This chiller control board carries electronics and their plugs, 3,000 a year, in air at 5 to 50 °C between walls 165 apart; from one lower left datum, in mm, with rows along x, M3 spacers stand at x 5 and 145, y 95 and 5 (or 10). Soldered tails 0.75x0.4 fill 2.54 grids, 2x20 at (38.8, 93.7), pushed with 40 N, and (45.7, 6), 2x13 at (114.3, 6); 0.64 square ones 2x5 at (84.9, 94); 0.8x0.5 ones 2x3 at 3.81 pitch, (128.5, 85.1), with 2.6x0.5 snap legs, barbed for 1.6 thickness, at (120.8, 94.8) and (136.2, 94.8). Optional plugs need holes of 1.1, three 3.81 apart at (128.5, 91); 2.0, two 14 apart at (128.5, 89.8); 1.8, 2x2 spaced 4.2x5.5 at (109.7, 93.9); 1.6, two 5.5 apart at (8.5, 82.6); 1.4, two 5 apart at (15, 64.8); 1.0, 2.54 grid, ten rows of two at (4.4, 60.8).

The snap legs settle the thickness at 1.6 mm. I use FR4 laminate, drilled, plated and routed by a board house. With a corner on the datum, 150 x 100 mm puts the edges 5 mm from the centres of the outer spacers.

The 40 N push gives 40 x 33.8 x 106.2 / 140 = 1,026 N mm between the upper spacers. Carried by the upper 50 mm, less two 1 mm holes, that is 50 MPa, low for FR4, though the board bends and wants a finger behind it.

Each hole must pass its tail's diagonal. The 0.64 mm square pins measure 0.91 mm and the 0.75 x 0.4 mm tails 0.85 mm, so one 1.0 mm drill serves both. The 0.8 x 0.5 mm tails measure 0.94 mm and get 1.1 mm. The legs measure 2.65 mm and get 2.8 mm.

M3 screws get 3.2 mm. Both lower spacer positions are drilled, with 1.8 mm left between the holes. The optional holes are in every board, so one drilling programme covers all variants.

The model, in FreeCAD:

```python
"""Board."""

import FreeCAD as App
import Part
from FreeCAD import Vector

LENGTH, HEIGHT, THICK = 150, 100, 1.6
MOUNT_D, INSET = 3.2, 5  # M3 clearance, ISO 273
MOUNTS = [(x, y) for x in (INSET, LENGTH - INSET) for y in (INSET, 2 * INSET, HEIGHT - INSET)]
PITCH = 2.54
PIN_HOLE = 1.0
DISPLAY_AT, MACHINE_AT, TOOL_AT = (38.8, 93.7), (45.7, 6), (114.3, 6)
RIBBON_AT, POWER_AT = (84.9, 94), (128.5, 85.1)
TAB_PITCH = 3.81
TAB_HOLE = 1.1
LEG_X = 7.7
LEG_Y = 9.7
LEG_HOLE = 2.8


def grid(at, columns, rows, dx=PITCH, dy=PITCH):
    return [(at[0] + (i - (columns - 1) / 2) * dx, at[1] + (j - (rows - 1) / 2) * dy)
            for i in range(columns) for j in range(rows)]


HOLES = {
    "display": (PIN_HOLE, grid(DISPLAY_AT, 20, 2, -PITCH)),
    "machine": (PIN_HOLE, grid(MACHINE_AT, 20, 2, -PITCH, -PITCH)),
    "tool": (PIN_HOLE, grid(TOOL_AT, 13, 2, -PITCH, -PITCH)),
    "ribbon": (PIN_HOLE, grid(RIBBON_AT, 5, 2, -PITCH)),
    "power": (TAB_HOLE, grid(POWER_AT, 3, 2, TAB_PITCH, TAB_PITCH)),
    "power legs": (LEG_HOLE, grid((POWER_AT[0], POWER_AT[1] + LEG_Y), 2, 1, 2 * LEG_X)),
    # Sites that stay empty on this model
    "single row power": (TAB_HOLE, grid((POWER_AT[0], 91), 3, 1, TAB_PITCH)),
    "single row legs": (2.0, grid((POWER_AT[0], 89.8), 2, 1, 14)),
    "serial": (1.8, grid((109.7, 93.9), 2, 2, 4.2, 5.5)),
    "spare supply": (1.6, grid((8.5, 82.6), 2, 1, 5.5)),
    "expansion": (PIN_HOLE, grid((4.4, 60.8), 2, 10)),
    "backup": (1.4, grid((15, 64.8), 2, 1, 5)),
}

board = Part.makeBox(LENGTH, HEIGHT, THICK)
drills = [Part.makeCylinder(drill / 2, THICK, Vector(x, y, 0))
          for drill, places in [(MOUNT_D, MOUNTS), *HOLES.values()]
          for x, y in places]

result = board.cut(drills)
Part.show(result)
```
